- Turns the drive from an upright shaft into a level wheel axle, 1 to 1, inside the swivelling drive unit of a small toy. The same gear serves on both shafts.
- Datum: the point where the two axes cross at 90°.
- Both shafts are 2 mm steel, knurled at the gear. One has its shoulder 2 mm from the datum, the other 6.35 mm from it; the gear stops on either.
- The level axle is 2.6 mm thick where it passes through the datum.
- A flat wall 6.4 mm from the datum takes the gear's thrust. The room round it is 8.2 mm across.
- Torque: 70 mN m with the motor stalled; about 2 mN m running, at up to 260 rpm.
- Greased once, never serviced.
- 200,000 a year.

Stall torque in an 8.2 mm room settles most of this gear. At a mean radius of about 3 mm, 70 mN m is 23 N on the teeth. I therefore choose coarse teeth, ten of module 0.7 with a 25° pressure angle, and mould them in PA6 with 30 % glass. I estimate 65 MPa at the roots, too much for plain nylon over many stalls.

The outside is cut to 7.8 mm, which leaves 0.2 mm all round. A 1.2 mm web ties the teeth together at their outer ends, so they don't bend as free cantilevers.

The gear runs from 2 to 6.35 mm from the crossing point. Either end can meet its shaft's shoulder, so one mould serves both places. A 4.4 mm hub at the back runs on the thrust wall with 0.05 mm of play. The bore is 1.98 mm, a light press because glass-filled nylon stretches little, and it has a lead-in at both ends since the gear goes on either way round.

CAD program (CadQuery, mm):

```python
"""Mitre gear. The apex of its cones is the origin, and its hub points to +z."""

import math
import cadquery as cq

SHAFT = 2
LEAD = (0.4, 0.15)
MITRE_TEETH, MITRE_MODULE, MITRE_PRESSURE, MITRE_R = 10, 0.7, 25, 3.9
MITRE_TOE = 2
MITRE_WEB = (4.1, 5.3)
MITRE_BACK = 6.35
MITRE_TIGHT = -0.02  # on the bore's diameter; glass-filled nylon stretches little
BACKLASH = 0.1


def bore(d, start, end):
    """A hole along z, with a lead-in at both ends."""
    long, mouth = LEAD[0], d / 2 + LEAD[1]
    points = [(0, start), (mouth, start), (d / 2, start + long), (d / 2, end - long), (mouth, end), (0, end)]
    return cq.Workplane("XZ").polyline(points).close().revolve(360, (0, 0, 0), (0, 1, 0))


def half_tooth(teeth, r, module, pressure):
    """Half the angle that an involute tooth takes at radius r."""
    pitch = module * teeth / 2
    a = math.acos(min(pitch * math.cos(pressure) / r, 1))
    thick = module * math.pi / 2 - BACKLASH / 2
    return thick / (2 * pitch) + math.tan(pressure) - pressure - math.tan(a) + a


def flank(teeth, module, pressure):
    """Radius and half angle of a flank at its root, middle and tip."""
    pitch = module * teeth / 2
    root, tip = pitch - 1.25 * module, pitch + module
    return [(r, half_tooth(teeth, r, module, pressure)) for r in (root, (root + tip) / 2, tip)]


def toothed(teeth, points, z):
    """A wheel's outline from three points of one flank."""
    outline, pitch = cq.Workplane("XY", origin=(0, 0, z)), 2 * math.pi / teeth
    place = lambda k, way, r, a: (r * math.cos(k * pitch + way * a), r * math.sin(k * pitch + way * a))
    for k in range(teeth):
        up, down = [place(k, -1, *p) for p in points], [place(k, 1, *p) for p in points[::-1]]
        outline = outline.lineTo(*up[0]) if k else outline.moveTo(*up[0])
        outline = outline.threePointArc(up[1], up[2]).lineTo(*down[0]).threePointArc(down[1], down[2])
    return outline.close().val()


virtual, sections = MITRE_TEETH * math.sqrt(2), []
cone_l, points = MITRE_MODULE * virtual / 2, flank(virtual, MITRE_MODULE, math.radians(MITRE_PRESSURE))
for z in (MITRE_TOE, MITRE_WEB[1]):  # the teeth of the back cone, seen from the apex
    sections.append(toothed(MITRE_TEETH, [(z * math.tan(math.pi / 4 + math.atan(r / cone_l - 1)), a * math.sqrt(2)) for r, a in points], z))

teeth = cq.Workplane(obj=cq.Solid.makeLoft(sections, True))
web = cq.Workplane("XY", origin=(0, 0, MITRE_WEB[0])).circle(MITRE_R + 0.5).extrude(MITRE_WEB[1] - MITRE_WEB[0])
hub = cq.Workplane("XY", origin=(0, 0, MITRE_WEB[1])).circle(4.4 / 2).extrude(MITRE_BACK - MITRE_WEB[1])

result = (
    teeth.union(web)
    .intersect(cq.Workplane("XY").circle(MITRE_R).extrude(10))
    .union(hub)
    .cut(bore(SHAFT + MITRE_TIGHT, MITRE_TOE, MITRE_BACK))
)
```
